A servo motor hangs shaft down in a robot's turret and drives a large gear. We need the pinion for its shaft, 300 a year.

Measure from the motor's flange face, along the shaft. The shaft is 22 mm in diameter, with a step at 7 mm and its end at 40 mm. A 6 × 6 key lies from 12 to 37 mm. The end has an M6 thread, for a screw with a 28 mm washer that must clamp the pinion against the step.

The mating gear has 101 teeth, module 1.5, 20°, and lies from 24 to 40 mm. Its axis is 96 mm from the shaft's. The pinion goes down into mesh with the motor, through a bore of 50 mm. It sees 10 N·m at peak in both directions, at up to 2,150 rpm, in grease. Lash must stay small.

The centre distance leaves 2 × 96 / 1.5 − 101 = 27 teeth. Their tip diameter of 43.5 mm passes the 50 mm bore with 3.25 mm all round.

Each pinion tooth comes into mesh 101 / 27 = 3.7 times as often as a gear tooth, so it needs hard flanks: 16MnCr5, turned, broached, hobbed, case-hardened and ground. The tooth force is 10 / 0.02025 = 494 N.

It is 34 mm long, from the step at 7 mm to 41 mm. That is 1 mm past the shaft's end, so the washer clamps the pinion and not the shaft. The teeth take the outer 18 mm and overlap the gear by 1 mm on each side. The 35 mm hub is smaller than the 36.75 mm tooth root, so the hob runs out freely over it.

At least 4 mm of steel remains between keyway and root. A 0.8 mm chamfer on the free end's tips helps the teeth find the gear as the motor is lowered.

The part in FreeCAD (millimetres):

```python
"""Waist pinion. Its free end is on z = 0, 41 mm from the motor's flange face, and z runs up toward the motor."""

import math
import FreeCAD as App
import Part
from FreeCAD import Vector

LEAD_IN = 0.5
KEYWAY = {3: (1.8, 1.4), 5: (3, 2.3), 6: (3.5, 2.8)}  # DIN 6885: depth in the shaft, in the hub
SERVO_130_SHAFT, SERVO_130_KEY = 22, 6
MODULE = 1.5
PINION_TEETH = 27
BACKLASH = 0.08
PINION_L, PINION_W, PINION_HUB = 34, 18, 35


def polar(r, angle):
    return Vector(r * math.cos(math.radians(angle)), r * math.sin(math.radians(angle)), 0)


def turned(profile):
    """A profile of (radius, height) revolved about z."""
    points = [Vector(r, 0, z) for r, z in profile]
    face = Part.Face(Part.makePolygon(points + points[:1]))
    return face.revolve(Vector(0, 0, 0), Vector(0, 0, 1), 360)


def tooth_gaps(teeth):
    """The gaps of an involute spur gear that has a tooth on +x."""
    pitch_r, angle = MODULE * teeth / 2, math.radians(20)
    base_r, root_r, out_r = pitch_r * math.cos(angle), pitch_r - 1.25 * MODULE, pitch_r + 1.1 * MODULE
    involute = lambda a: math.tan(a) - a
    half = lambda r: math.degrees((math.pi * MODULE / 2 + BACKLASH) / 2 / pitch_r - involute(angle) + involute(math.acos(min(base_r / r, 1))))
    radii = [root_r, (root_r + out_r) / 2, out_r]
    left, right = ([polar(r, side * half(r)) for r in radii] for side in (1, -1))
    gap = Part.Face(Part.Wire([
        Part.Arc(*right).toShape(),
        Part.LineSegment(right[-1], left[-1]).toShape(),
        Part.Arc(*left[::-1]).toShape(),
        Part.LineSegment(left[0], right[0]).toShape(),
    ]))
    return [gap.rotated(Vector(0, 0, 0), Vector(0, 0, 1), 360 * (k + 0.5) / teeth) for k in range(teeth)]


def keyway(bore, key, z0, z1):
    """The slot in a hub, toward +x."""
    return Part.makeBox(bore / 2 + KEYWAY[key][1], key, z1 - z0, Vector(0, -key / 2, z0))


def bored(bore, z0, z1):
    """The bore that closes a profile, from z1 back to z0, with a lead-in at both ends."""
    return [(bore / 2 + LEAD_IN, z1), (bore / 2, z1 - LEAD_IN), (bore / 2, z0 + LEAD_IN), (bore / 2 + LEAD_IN, z0)]


def pinion_profile(bore=SERVO_130_SHAFT):
    tip = MODULE * (PINION_TEETH + 2) / 2
    return [(tip - 0.8, 0), (tip, 0.8), (tip, PINION_W), (PINION_HUB / 2, PINION_W), (PINION_HUB / 2, PINION_L), *bored(bore, 0, PINION_L)]


# Half a tooth of turn puts the seam in a tooth gap and in the keyway, so that it splits no face
part = turned(pinion_profile()).rotated(Vector(0, 0, 0), Vector(0, 0, 1), 180 / PINION_TEETH)
part = part.cut([gap.extrude(Vector(0, 0, PINION_W)) for gap in tooth_gaps(PINION_TEETH)])
part = part.cut(keyway(SERVO_130_SHAFT, SERVO_130_KEY, 0, PINION_L))

result = part
Part.show(result)
```
